Behind the robot's rear skirt sit a charging socket, a power button, a key switch and a pull knob that frees the brakes. One part should hold all four; 300 a year.

Datum: x left from the centre line, y aft from the drive axle, z from the floor.

It hangs from a steel plate with its underside at z 150 and M5 threads at (−42, 382), (45, 382) and (120, 382). All devices have 22 mm barrels, 32 mm deep, with 27 mm nuts behind, and point aft at z 118. Socket, button and key switch are at x 115, 70 and 28, seated at y 445. The pull knob is at x −42, seated at y 423, so that fingers fit behind it. Someone may pull it with 150 N.

The skirt's inner face is at y 450 or more. Below z 80 keep clear. The underside of the robot is open to damp from mopped floors.

Two seats at different depths suggest two bent flanges on one sheet. I use 3 mm S235, laser-cut, folded down by 90° and powder coated against damp.

The wide flange, 131 mm, takes three devices at y 445. The narrow one, 44 mm, is set back to 423 for the knob. Both end 22 mm below the device axes, which leaves room for the nuts. The holes are 22.5 mm.

The pull is the load that counts. It acts about 30 mm below the foot: 150 N × 30.5 mm = 4.6 N m. The narrow foot is 44 mm wide, or 66 mm³, so the stress is 69 MPa.

That foot has only one screw and could turn round it. A strip 30 mm deep joins it to the wide foot, which has two, and makes a single piece with three screws. The strip lies flat under the plate and costs no extra bend.

Fingers behind the knob touch the narrow flange, and a laser leaves its edges sharp. Powder also covers a sharp edge thinly, and rust starts there. So the whole outline is rounded to 0.5 mm on both faces, before bending and coating. Its corners are cut to a radius of 3 mm, so that the rounding runs on past them. The holes lie under heads and nuts, where deburring is enough.

The model, in build123d:

```python
"""Inlet bracket. One flange for the socket and the switches, and one set back for the brake release."""

from build123d import *

SIDES = (1, -1)  # the sheet's two faces, on either side of its middle line
LEFT = (1, 0, 0)
CLEAR = {3: 3.4, 4: 4.5, 5: 5.5, 6: 6.6, 8: 9, 10: 11}  # ISO 273, medium
BUTTON_HOLE = 22.5
CASTER_H = 150
TRAY_T = 3
INLET_Y, INLET_Z, INLET_FEET = 445, 118, [(-42, 382), (45, 382), (120, 382)]
SOCKET_X, POWER_X, ISOLATOR_X, RELEASE_X = 115, 70, 28, -42
INLET_X = (SOCKET_X, POWER_X, ISOLATOR_X)
INLET_MARGIN = 22
RELEASE_Y = 423
CORNER_R, EDGE_R = 3, 0.5  # the outline's corners, and its edges, which fingers meet behind the knob


def pegs(points, d, z0, z1, plane=Plane.XY, mode=Mode.ADD):
    with BuildSketch(plane.offset(z0)) as circles:
        with Locations(*points):
            Circle(d / 2)
    extrude(circles.sketch, amount=z1 - z0, dir=plane.z_dir, mode=mode)


def holes(points, d, z0, z1, plane=Plane.XY):
    pegs(points, d, z0, z1, plane, Mode.SUBTRACT)


def pad(w, h, z0, z1, r=0, at=((0, 0),), plane=Plane.XY, mode=Mode.ADD):
    with BuildSketch(plane.offset(z0)) as outline:
        with Locations(*at):
            RectangleRounded(w, h, r) if r else Rectangle(w, h)
    extrude(outline.sketch, amount=z1 - z0, dir=plane.z_dir, mode=mode)


def folded(path, t, r, plane):
    """The section of bent sheet: path is its middle line, r the inside radius."""
    points = [Vector(*p) for p in path]
    ways = [(b - a).normalized() for a, b in zip(points, points[1:])]
    normals = [Vector(-w.Y, w.X) for w in ways]
    mitres = [normals[0], *((a + b) / (1 + a.dot(b)) for a, b in zip(normals, normals[1:])), normals[-1]]
    skins = {side: [p + m * (side * t / 2) for p, m in zip(points, mitres)] for side in SIDES}
    with BuildSketch(plane) as section:
        Polygon(*skins[-1], *skins[1][::-1], align=None)
        for k in range(1, len(points) - 1):
            for side in SIDES:
                inside = side * ways[k - 1].cross(ways[k]).Z > 0
                fillet(section.vertices().sort_by_distance(skins[side][k])[0], r if inside else r + t)
    return section.sketch


t, root, strip = TRAY_T, 370, 30
with BuildPart() as part:
    for y, xs in ((INLET_Y, INLET_X), (RELEASE_Y, [RELEASE_X])):
        path = [(root, CASTER_H - t / 2), (y - t / 2, CASTER_H - t / 2), (y - t / 2, INLET_Z - INLET_MARGIN)]
        extrude(folded(path, t, t, Plane.YZ.offset(min(xs) - INLET_MARGIN)), amount=max(xs) - min(xs) + 2 * INLET_MARGIN, dir=LEFT)
        holes([(x, INLET_Z) for x in xs], BUTTON_HOLE, -y, 0, Plane.XZ)
    pad(ISOLATOR_X - RELEASE_X, strip, CASTER_H - t, CASTER_H, at=[((ISOLATOR_X + RELEASE_X) / 2, root + strip / 2)])
    holes(INLET_FEET, CLEAR[5], 0, CASTER_H)
    fillet([edge for face in part.faces().filter_by(Axis.X) for edge in face.edges() if edge.length < 1.1 * t], CORNER_R)
    fillet(part.faces().sort_by(Axis.Y)[0].edges().filter_by(Axis.X), EDGE_R)  # from the front edge it runs on round the whole outline

result = part.part
```
